The shoulder end of a robot's cast upper arm has a round recess full of screw heads. Please close it, so that dirt stays out and the cloth jacket over the arm has nothing to catch on.

All sizes are from the hub's axis and its machined outer face. The recess is 251 mm across at the face, and the rim round it is 288 mm across. Six M6 threads, 12 mm deep, lie evenly on a 269 mm circle. The highest screw head is 35 mm below the face.

There is no grease or pressure behind it. It may get damp under the jacket. A fitter may lean on the middle with 200 N. It comes off only when the arm is taken apart. 300 a year.

With no pressure to hold, a flat disc is enough. A pressed dish would need a tool and gain nothing, as the screw heads lie 35 below.

I cut it by laser from 2 mm DC01 and paint it against the damp. If the rim holds it firmly, 200 N in the middle bends it by about 0.5 mm, far from the screw heads.

The diameter is 286. That stays 1 inside the rim all round, so nothing overhangs, and it overlaps the recess by about 17. The disc's own edge still stands 2 above the face under the cloth, which could catch on it if it stayed square, as the laser leaves it. So every edge, the holes' too, is deburred and broken by 0.3 on both faces before painting, and the disc can go on either way up. The six holes are 6.6 on the 269 circle, which lets the disc settle on unreamed threads.

CAD program (build123d, mm):

```python
"""Shoulder cover."""

import math
from collections import namedtuple
from build123d import *

ARM_L = 870


def polar(r, angle):
    return r * math.cos(math.radians(angle)), r * math.sin(math.radians(angle))


CLEAR = {3: 3.4, 4: 4.5, 5: 5.5, 6: 6.6, 8: 9, 10: 11, 12: 13.5, 16: 17.5, 20: 22}


class Ring(namedtuple("Ring", "count circle size length start")):
    """Screws on a bolt circle."""

    @property
    def spots(self):
        return [polar(self.circle / 2, self.start + 360 * k / self.count) for k in range(self.count)]


CORD = 2.5
Reducer = namedtuple("Reducer", "name outside flange body back front ring carrier rear out out_ring dowels bolted pilot input ratio rated grams ways seal")
J2_REDUCER = Reducer("cycloidal reducer, RV-320E class, 129 to 1, 3130 N m", 325, 35, 274, -50, 63, Ring(16, 300, 12, 55, 11.25),
                     245, -48, 70, Ring(12, 195, 16, 55, 15), Ring(1, 195, 10, 20, 0), 0, 0, 48, 129, 3130, 45000, Ring(3, 80, 20, 0, 90), (132, CORD))
J3_REDUCER = Reducer("cycloidal reducer, RV-160E class, 129 to 1, 1570 N m", 280, 25, 228, -48, 48, Ring(12, 256, 12, 45, 15),
                     204, -46, 55, Ring(12, 165, 12, 50, 15), Ring(1, 165, 10, 20, 0), 0, 0, 40, 129, 1570, 27000, J2_REDUCER.ways, J2_REDUCER.seal)
J2_OUT_Y, J3_OUT_Y = 206, 170  # the output faces of the J2 and J3 reducers
Hub = namedtuple("Hub", "x y r dish reducer")
ARM_HUBS = [Hub(0, J2_OUT_Y, 146, 123, J2_REDUCER), Hub(ARM_L, J3_OUT_Y, 128, 105, J3_REDUCER)]
HUB_COVER_T = 2
EDGE_BREAK = 0.3  # before painting, as the jacket lies over the disc's edge


def cover_ring(hub):
    return Ring(6, hub.r + hub.dish, 6, 12, 30)


hub = ARM_HUBS[0]

with BuildPart() as cover:
    with BuildSketch():
        Circle(hub.r - 3)
        with Locations(cover_ring(hub).spots):
            Circle(CLEAR[6] / 2, mode=Mode.SUBTRACT)
    extrude(amount=HUB_COVER_T)
    chamfer(cover.faces().filter_by(Plane.XY).edges(), EDGE_BREAK)

result = cover.part
```
